Two people lift our 40 kg survey boat by four handles on its decks. A deck is only 3 mm ASA, so each handle needs something beneath it to hold its screws and spread the pull.

Each handle has two M4 screws, 102 mm apart along the hull, which come down through 4.5 mm holes and reach about 8 mm below the deck's underside. The handle's base is 28 by 124 mm. Reckon with 100 N a handle, doubled for a jerk. Once the deck is bonded to the hull nobody can reach this part again, and water that creeps down a screw must not get into the hull. The underside is practically flat over the width of the handle. We build 20 boats a year, so 80 of these.

Nobody can hold a nut from inside later, so the strip must carry its own threads, and they must be closed below. Two holes of 6.35 mm, 102 mm apart, take blind self-clinching M4 nuts. A screw then passes 3 mm of strip and still has about 5 mm of thread, and no open thread leads into the hull.

The strip is 118 by 16 mm, within the handle's base. Pulled with 200 N, it presses on the deck with 200 / (118 x 16) = 0.11 MPa, which ASA hardly notices. It is bonded in place, so it stays put while the screws are out.

I choose 3 mm 5052: soft enough for the nuts to clinch into, and sound in damp air without a coating. Laser cutting gives outline and holes in one step. The corners are rounded to 4 mm.

CAD program (build123d, mm):

```python
"""Handle strip."""

from build123d import *

HANDLE_PITCH = 102
BLIND_NUT_SHANK = 6.35
BACKING_T = 3


def grid(across, along):
    """The corners of a centred rectangle."""
    return [(x * across / 2, y * along / 2) for x, y in ((-1, -1), (-1, 1), (1, 1), (1, -1))]


def outline(points, radius=0):
    """A face through corners (x, y) or (x, y, own radius)."""
    face = Face(Wire.make_polygon([p[:2] for p in points]))
    face = face if face.normal_at().Z > 0 else Face(Wire.make_polygon([p[:2] for p in points[::-1]]))
    for p in points:
        if r := (p[2] if len(p) > 2 else radius):
            face = face.fillet_2d(r, [face.vertices().sort_by_distance((*p[:2], 0))[0]])
    return face


def pierced(face, holes):
    """A flat with round holes (x, y, d)."""
    return face.cut(*[Pos(x, y) * Face(Wire.make_circle(d / 2)) for x, y, d in holes]).face()


flat = pierced(outline(grid(16, HANDLE_PITCH + 16), 4), [(0, way * HANDLE_PITCH / 2, BLIND_NUT_SHANK) for way in (-1, 1)])
thick = BACKING_T

with BuildPart() as part:
    extrude(flat, thick, dir=(0, 0, 1))

result = part.part
```
